- The job: pass torque from a steel shaft into a moulded ABS wheel that turns a wet cleaning pad.
- Shaft end: 7.92 mm across, with four flats 6.4 mm apart, over 8.5 mm of length from its end face. The wheel slides on by hand and is drawn against that face.
- Wheel boss: about 16 mm outside diameter; the hub must lie within it with plastic all round.
- Torque 1.4 N m in steady work, 2.3 N m at peak, in both directions.
- Water and detergent reach the joint.
- Two in each robot, 100,000 a year.

A bare square in ABS is the weak point. Over 6.8 mm of length, 2.3 N m puts about 47 MPa on the plastic at the flats' ends, more than ABS bears for long. A metal hub takes the square and spreads the torque.

It is 12.6 mm across and 6.8 mm long, with the wheel moulded round it. Four flutes 1.5 mm deep key it: 2.3 / 0.0055 = 420 N over about 41 mm² is 10 MPa. The flutes lie opposite the flats, where 1.55 mm of metal remains.

The socket is 0.1 mm wider than the shaft over its flats, for a hand fit. The section is the same from end to end, so it can be pressed straight and sintered at this volume without machining. Stainless steel stands the water. The flutes' outer corners are rounded by 0.4 mm, which spares the die and the plastic.

The model, in FreeCAD:

```python
"""Wheel hub. Takes the shaft's square; the wheel is moulded round it and into its flutes."""

import math

import FreeCAD as App
import Part
from FreeCAD import Vector

WHEEL_HUB_D, WHEEL_HUB_LENGTH, WHEEL_HUB_FLUTE = 12.6, 6.8, (3.6, 1.5)
SHAFT_D = 7.92
SHAFT_SQUARE = 6.4


def squared(d, flats):
    """The section of a shaft with four flats."""
    circle = Part.Face(Part.Wire(Part.makeCircle(d / 2)))
    square = Part.makePlane(flats, flats, Vector(-flats / 2, -flats / 2, 0))
    return circle.common(square)


def wheel_hub_outline():
    d, depth = WHEEL_HUB_FLUTE
    hub_r, flute_r, fillet_r = WHEEL_HUB_D / 2, d / 2, 0.4
    flute_x = (WHEEL_HUB_D + d) / 2 - depth

    # Centre of the fillet between the flute at +x and the rim
    to_axis, to_flute = hub_r - fillet_r, flute_r + fillet_r
    x = (to_axis**2 - to_flute**2 + flute_x**2) / (2 * flute_x)
    y = math.sqrt(to_axis**2 - x**2)
    centre = Vector(x, y, 0)

    # Where the fillet meets the rim and the flute, and its middle
    outward = Vector(x, y, 0).normalize()
    inward = Vector(flute_x - x, -y, 0).normalize()
    on_rim = centre + outward * fillet_r
    on_flute = centre + inward * fillet_r
    middle = centre + (outward + inward).normalize() * fillet_r

    def below(p):
        return Vector(p.x, -p.y, 0)

    rim_middle = Vector(hub_r * math.cos(math.pi / 4), hub_r * math.sin(math.pi / 4), 0)
    next_rim = Vector(on_rim.y, on_rim.x, 0)
    quarter = [
        Part.Arc(below(on_rim), below(middle), below(on_flute)).toShape(),
        Part.Arc(below(on_flute), Vector(flute_x - flute_r, 0, 0), on_flute).toShape(),
        Part.Arc(on_flute, middle, on_rim).toShape(),
        Part.Arc(on_rim, rim_middle, next_rim).toShape(),
    ]
    edges = [
        e.rotated(Vector(0, 0, 0), Vector(0, 0, 1), 90 * i)
        for i in range(4)
        for e in quarter
    ]
    return Part.Face(Part.Wire(edges))


def wheel_socket():
    return squared(SHAFT_D + 0.15, SHAFT_SQUARE + 0.1)


length = Vector(0, 0, WHEEL_HUB_LENGTH)
hub = wheel_hub_outline().extrude(length).cut(wheel_socket().extrude(length))

result = hub
Part.show(result)
```
